- Purpose: the shut position of a small locker door, and the catch for its lock's cam.
- Datum: left wall's inner face x = 0, door's front face y = 0, locker floor z = 0.
- Shut door: rear face at y = 2, free edge at x = 2.5, hinge axis at x = 135.
- Cam: 16 mm wide at z = 154, front face at y = 25, reaching from its axis at x = 51.5 to x = 9.5 when locked. It needs about 1 mm of play.
- The lock's nut comes as near as x = 38.
- The locker's head is at z = 308.
- A 50 N pull at the door's free edge puts about 63 N on the catch.
- Indoors; 1,200 a year.

One folded channel can do both jobs, and then the distance between door stop and cam catch comes from the brake, not from placing two welded pieces.

The front leg is 14 mm wide and meets the door's rear face at y = 2 with 11.5 mm of overlap. The rear leg is 30 mm wide and ends at y = 24, which gives the cam its 1 mm of play and 20 mm of hold, and stays 8 mm from the lock's nut. The web between them is spot welded to the wall.

I use 1.5 mm DC01, laser cut, folded and powder coated. With the 63 N spread over about 74 mm of the rear leg's root, stress is 63 × 29 / 27.8 mm³ = 66 MPa. The channel is 306 mm long, 1 mm short of floor and head, and so backs nearly the whole door edge.

The part in CadQuery (millimetres):

```python
"""Locker strike. Here y = 0 is the shut door's rear face, which is y = 2 in the brief; x and z are the brief's."""

import cadquery as cq

WALL = 1.5
LEAF = 2
LOCKER_Z = 1052
LOCKER_TOP = 1360
LOCKER_H = LOCKER_TOP - LOCKER_Z
CAM_Y, CAM_PLAY = 25, 1  # the lock's length, and the cam's play behind the strike
STRIKE_W, STRIKE_CATCH, STRIKE_D = 14, 30, CAM_Y - LEAF - CAM_PLAY

result = (
    cq.Workplane("XY", origin=(0, 0, 1))
    .polyline([
        (STRIKE_CATCH, STRIKE_D),
        (0, STRIKE_D),
        (0, 0),
        (STRIKE_W, 0),
        (STRIKE_W, WALL),
        (WALL, WALL),
        (WALL, STRIKE_D - WALL),
        (STRIKE_CATCH, STRIKE_D - WALL),
    ])
    .close()
    .extrude(LOCKER_H - 2)
    # inside of the bends
    .edges("|Z").filter(lambda e: abs(e.Center().x - WALL) < 0.01).fillet(WALL)
    # outside of the bends
    .edges("|Z and <X").fillet(2 * WALL)
)
```
